This part ties a wafer spin dryer's bowl, base and door together and backs a 344 × 380 mm opening in the cabinet's front, which is centred on the bowl's axis and has its two right-hand corners cut off by 110 mm across and 85 mm up; 300 are needed a year. From the bowl's axis (x right, y up) it joins the 316L bowl wall, 292.1 mm outside and 8 mm proud in front, a drain trough's open end down to y = −180, the base (M5 at x = 0 and ±100, y = −243.7), two hinge blocks (M5 at x = −138, y = ±144 and ±174), a lock behind (M4 at x = 149, y = 80 and 100) and 22 mm buttons at (140, −168) and (140, −216). It must pass a gas barb at (−152, 159), the door's 12.7 mm striker at (149, 63.5), swinging about x = −152, a release tool at (149, 130), an emergency switch's 20 mm body at (140, 170) and a spanner to mount screws at x = ±95, y = −230, while leaning on the open door pulls the upper hinge with about 130 N.

One flat plate can carry all these interfaces, so it is laser-cut from 4.76 mm 316L, the bowl's own steel, to which it is welded. Only the threads and countersinks need a second operation.

- At 360 mm wide and reaching y = 200, it overlaps the cabinet's opening by 8 mm at each side and 10 mm at the top.
- The 292.2 mm hole slips over the bowl wall and locates it for welding. The solid plate below closes the trough's end.
- The hinge threads have 4.76 / 0.8 = 6 turns, ample for 130 N (100 N on the door's handle × 301 mm / 238 mm between the pins' seats).
- The striker's slot is 21 mm wide but only 16 high, because the door's swing carries the striker's nose about 3.5 mm sideways as it leaves.
- Screws for base and lock are countersunk, so the front stays flat.
- Two 70 × 34 mm windows admit the spanner, an 8 mm hole the release tool, and a 40 mm hole the emergency switch.

CAD program (OpenSCAD, mm):

```openscad
// Faceplate.

$fn = 96;

M5 = 5;
SHELF_Y = -275;
MOUNT_H = 25;
BORE_R = 143;
BOWL_T = 3.04;
BOWL_R = BORE_R + BOWL_T;
BASE_T = 12.7;
BASE_Y = SHELF_Y + MOUNT_H;
FACE_T = 4.76;
FACE_W = 360;
FACE_TOP = 200;
FACE_SCREW_X = [-100, 0, 100];
// windows behind the chamber's panel, for the front mounts' screws
SPANNER_X = [50, 120];
SPANNER_Y = [-232, -198];
HINGE_X = -152;
BLOCK_Y = [134, 184];
BLOCK_MID = (BLOCK_Y[0] + BLOCK_Y[1]) / 2;
HINGE_SCREWS = [for (y = [-15, 15]) [-138, y]];
HANDLE_X = 149;
HANDLE_SPAN = 127;
STRIKER_SLOT = [21, 16];
SENSOR_AT = [HANDLE_X, HANDLE_SPAN / 2];
LOCK = [16, 50, 20];
LOCK_Y = SENSOR_AT[1] + 8.5;
LOCK_SCREW_Y = [8, 28];
RELEASE_HOLE = 8;  // with the chamber's panel off, a screwdriver lifts the bolt through it
BUTTONS = [[140, -168], [140, -216]];
EMERGENCY_AT = [140, 170];
BUTTON_HOLE = 22.5;

CLEARANCE = [[3, 3.4], [4, 4.5], [5, 5.5], [6, 6.6], [8, 9]];
HINGE_FIXES = [for (side = [-1, 1], p = HINGE_SCREWS) [p[0], p[1] + side * BLOCK_MID]];
FACE_FIXES = [for (x = FACE_SCREW_X) [x, BASE_Y + BASE_T / 2]];
LOCK_FIXES = [for (y = LOCK_SCREW_Y) [HANDLE_X, LOCK_Y + y]];

eps = 0.01;

function about(size, middle = 0) = [middle - size / 2, middle + size / 2];

function countersink_d(d) = 2.24 * d + 0.1;

// A rectangle between two xs and two ys, with rounded corners.
module rectangle(xs, ys, r) {
    offset(r = r)
        translate([xs[0] + r, ys[0] + r])
            square([xs[1] - xs[0] - 2 * r, ys[1] - ys[0] - 2 * r]);
}

module holes(d, points) {
    for (p = points)
        translate(p) circle(d = d);
}

// Seats for ISO 10642 heads, and their clearance holes.
module countersinks(d, points, z) {
    hole_r = lookup(d, CLEARANCE) / 2;
    head_r = countersink_d(d) / 2;
    for (p = points)
        translate([p[0], p[1], z]) {
            translate([0, 0, -z - eps])
                cylinder(r = hole_r, h = z + 2 * eps);
            translate([0, 0, -head_r])
                cylinder(r1 = 0, r2 = head_r + eps, h = head_r + eps);
        }
}

difference() {
    linear_extrude(FACE_T)
        difference() {
            rectangle(about(FACE_W), [BASE_Y - 6, FACE_TOP], 8);
            holes(2 * BOWL_R + 0.1, [[0, 0]], $fn = 384);
            holes(M5, HINGE_FIXES);
            holes(12, [[HINGE_X, BLOCK_MID]]);  // for the door seal's gas
            rectangle(about(STRIKER_SLOT[0], SENSOR_AT[0]), about(STRIKER_SLOT[1], SENSOR_AT[1]), 2.5);
            for (side = [0, 1])
                mirror([side, 0])
                    rectangle(SPANNER_X, SPANNER_Y, 6);
            holes(RELEASE_HOLE, [[HANDLE_X, LOCK_Y + LOCK[1] + RELEASE_HOLE]]);
            holes(BUTTON_HOLE, BUTTONS);
            holes(40, [EMERGENCY_AT]);
        }
    countersinks(4, LOCK_FIXES, FACE_T);
    countersinks(5, FACE_FIXES, FACE_T);
}
```
